A robot's lid weighs 10 kg with its sensor tower and is set down by hand, often 10 mm out of place. Two of these pins hang from its underside, 194 mm apart, and bring a multi-pole connector between them into line. Each enters a 27 mm hole in a 3 mm aluminium plate that lies 39 mm below the lid's underside when closed. The connector halves begin to enter each other with the lid still 12 mm up, and the socket can float 2 mm each way. The lid's rim reaches about 73 mm below its underside, and the lid must be able to stand on it. Sideways force is up to 100 N. Twenty pins a year will be made.

The pin has two jobs in turn: catch the lid, then centre it before the connector meets. For catching, a 6 mm tip in the 27 mm hole allows 10.5 mm of error. A 16 mm long cone then draws the lid across.

The full 25 mm diameter leaves 1 mm of play all round, within the socket's 2 mm of float. It reaches the plate with the lid 15 mm up, so the lid is in line before the connector enters at 12 mm. At 70 mm long, the pin still ends above the rim when the lid stands on a bench.

I turn it from acetal, which slides on the aluminium edge without scoring it. Even at the tip, 70 mm from the lid, 100 N puts less than 5 MPa into its root. An M5 thread 15 mm deep in the flat end takes a screw through the lid.

CAD program (CadQuery, mm):

```python
"""Guide pin. Leads the lid into line before the connector meets; z = 0 lies on the lid's underside, and +z points down."""

import math
import cadquery as cq

PITCH = {3: 0.5, 4: 0.7, 5: 0.8, 6: 1, 8: 1.25}
GUIDE_D = 25
GUIDE_L = 70
GUIDE_TIP = 6
GUIDE_CONE = 16
GUIDE_TAP, GUIDE_DRILL = 15, 19


def drill_point(d):
    return d / 2 / math.tan(math.radians(70))


def turned(lines):
    return (
        cq.Workplane("XZ")
        .polyline(lines[0] + lines[1][::-1])
        .close()
        .revolve(360, (0, 0, 0), (0, 1, 0))
    )


def guide_pin_lines():
    r, drill = GUIDE_D / 2, (5 - PITCH[5]) / 2
    outside = [(r - 0.5, 0), (r, 0.5), (r, GUIDE_L - GUIDE_CONE), (GUIDE_TIP / 2, GUIDE_L), (0, GUIDE_L)]
    return outside, [(2.5, 0), (2.5, GUIDE_TAP), (drill, GUIDE_TAP), (drill, GUIDE_DRILL), (0, GUIDE_DRILL + drill_point(2 * drill))]


result = turned(guide_pin_lines())
```
